- One cover is to hold a grinder's controls in front and its sample chamber on top. 300 a year.
- Datum: base plate's top, middle plane, case's rear face.
- The housing below has its roof at 326 mm and a front that leans back 6°, 278 mm forward at 95 mm height. Its M4 screws come from inside: roof, ±100 mm at 32 and 220 mm forward; front, ±110 mm at 121 mm height.
- The chamber stands at 341 mm height, 284 mm wide, from 20 to 240 mm forward. Its M4 screws come from above: ±88 mm at 68 and 192 mm forward, and ±28 mm at 102 and 158 mm.
- Through the top: a 44 mm opening 130 mm forward; a cable gland nut, 21 mm over corners, 124 mm right, 100 mm forward.
- Controls, from 227 mm height on the front: text panel, body 160 × 70 mm, bezel 172 × 82 mm, 17 mm left; two 22 mm buttons 100 mm right, 18 mm above and 24 mm below.
- Wiped with ethanol; no screw heads in front.

Front and top are one strip of 1.5 mm DC01, 284 mm wide like the chamber, laser-cut, folded and powder coated. Cheeks welded to its sides close it.

- **15 mm off the housing.** The chamber's height sets this on top. I keep it in front, so six equal welded bosses fit everywhere. They take the housing's screws from behind, and no hole shows. The gap also takes the ends of the chamber's screws, which therefore needn't pierce the roof.
- **Front bend, 30 mm outside radius.** It ends 0.4 mm ahead of the chamber's front wall. A larger one would leave that wall standing on a curve.
- **Edges.** A lip below and a skirt behind reach to 0.2 mm from the housing and close the gap.
- **Openings.** The panel's is 161 × 71 mm, well covered by the bezel. The buttons get 22.3 mm.
- **Chamber threads.** Eight 5.4 mm holes take M4 clinch nuts, since 1.5 mm of sheet holds only two turns of thread.

The part in OpenSCAD (millimetres):

```openscad
// Fascia. x runs to the right, y to the rear and z up from the base plate's top;
// y = 0 lies 140 mm forward of the case's rear face.

$fn = 96;
eps = 0.01;

T = 1.5;
HEIGHT = 326;
KNEE = [-140, 78];
LEAN = 6;
TOP_W = 284;
RAISE = 15;
FASCIA_LOW = 102;
FASCIA_R = 30;
LIP_BEND = 70;
PANEL_BODY = [160, 70];
PANEL_X = -17;
PANEL_Z = 227;
BUTTONS = [[100, 18], [100, -24]];
AXIS_Y = 10;  // middle of the chamber and of the 44 mm opening
BACK = 120;
CHAMBER_SCREWS = [for (s = [-1, 1], y = [-52, 72]) [s * 88, y]];
GLAND_AT = [124, 40];
ROOF_HOLE = 44;
BOOT_SCREWS = [for (x = [-28, 28], y = [-28, 28]) [x, y]];

// The point [y, z] on the sloping front, or on a face raised off it.
function slope(z, raised = 0) =
    [KNEE.x + (z - KNEE.y) * tan(LEAN) - raised / cos(LEAN), z];

LIP_ANGLE = LIP_BEND - LEAN - 90;
LIP = slope(FASCIA_LOW, RAISE) + 15.2 * [cos(LIP_ANGLE), sin(LIP_ANGLE)];

// Corners [y, z, radius]
FASCIA_LINE = [
    [each LIP, 0],
    [each slope(FASCIA_LOW, RAISE), 2 * T],
    [each slope(HEIGHT + RAISE, RAISE), FASCIA_R],
    [BACK, HEIGHT + RAISE, 2 * T],
    [BACK, HEIGHT + 0.2, 0]
];

function xy(c) = [c.x, c.y];

// The unit vector from corner a to corner b.
function way(a, b) = let (d = xy(b) - xy(a)) d / norm(d);

// The points that round corner c, on the way from a to b.
function arc(a, c, b) =
    c.z == 0 ? [xy(c)] :
    let (
        u = way(a, c),
        v = way(c, b),
        turn = atan2(cross(u, v), u * v),
        r = sign(turn) * c.z,
        centre = xy(c) - u * c.z * tan(abs(turn) / 2) + r * [-u.y, u.x],
        start = atan2(u.y, u.x),
        n = ceil(abs(turn) * $fn / 360)
    )
    [for (i = [0:n]) let (h = start + turn * i / n) centre + r * [sin(h), -cos(h)]];

// A line of corners, moved t to its right; its bends all turn right.
function inset(line, t = T) =
    let (last = len(line) - 1)
    [for (i = [0:last])
        let (
            a = way(line[max(i - 1, 0)], line[max(i, 1)]),
            b = way(line[min(i, last - 1)], line[min(i + 1, last)]),
            s = a + b,
            q = xy(line[i]) + [s.y, -s.x] * t / (1 + a * b)
        )
        [q.x, q.y, max(line[i].z - t, 0)]];

// A polygon from corners [x, y, radius].
module rounded(corners) {
    n = len(corners);
    polygon([for (i = [0:n - 1])
        each arc(corners[(i + n - 1) % n], corners[i], corners[(i + 1) % n])]);
}

// The section of a sheet that is bent along a line.
module bent(line, t = T) {
    inner = inset(line, t);
    rounded(concat(line, [for (i = [len(inner) - 1:-1:0]) inner[i]]));
}

// Cutters for holes, to both sides of the plane.
module holes(places, d, depth) {
    for (p = places)
        translate(p)
            cylinder(d = d, h = 2 * depth, center = true);
}

// Cutter for an opening with round corners.
module window(at, width, height, radius, depth) {
    translate(at)
        linear_extrude(2 * depth, center = true)
            offset(r = radius)
                square([width - 2 * radius, height - 2 * radius], center = true);
}

// Places its children on the fascia's front, level with the panel.
module on_face() {
    translate([0, each slope(PANEL_Z, RAISE)])
        rotate([90 - LEAN, 0, 0])
            children();
}

difference() {
    rotate([90, 0, 90])
        linear_extrude(TOP_W, center = true)
            bent(FASCIA_LINE);

    on_face() {
        window([PANEL_X, 0], PANEL_BODY.x + 1, PANEL_BODY.y + 1, 1, 5);
        holes(BUTTONS, 22.3, 5);  // 22 mm push buttons
    }

    translate([0, 0, HEIGHT + RAISE]) {
        holes([[0, AXIS_Y]], ROOF_HOLE, 5);
        holes(concat([for (p = BOOT_SCREWS) [p.x, AXIS_Y + p.y]], CHAMBER_SCREWS), 5.4, 5);  // clinch nuts M4
        holes([GLAND_AT], 23, 5);
    }
}
```
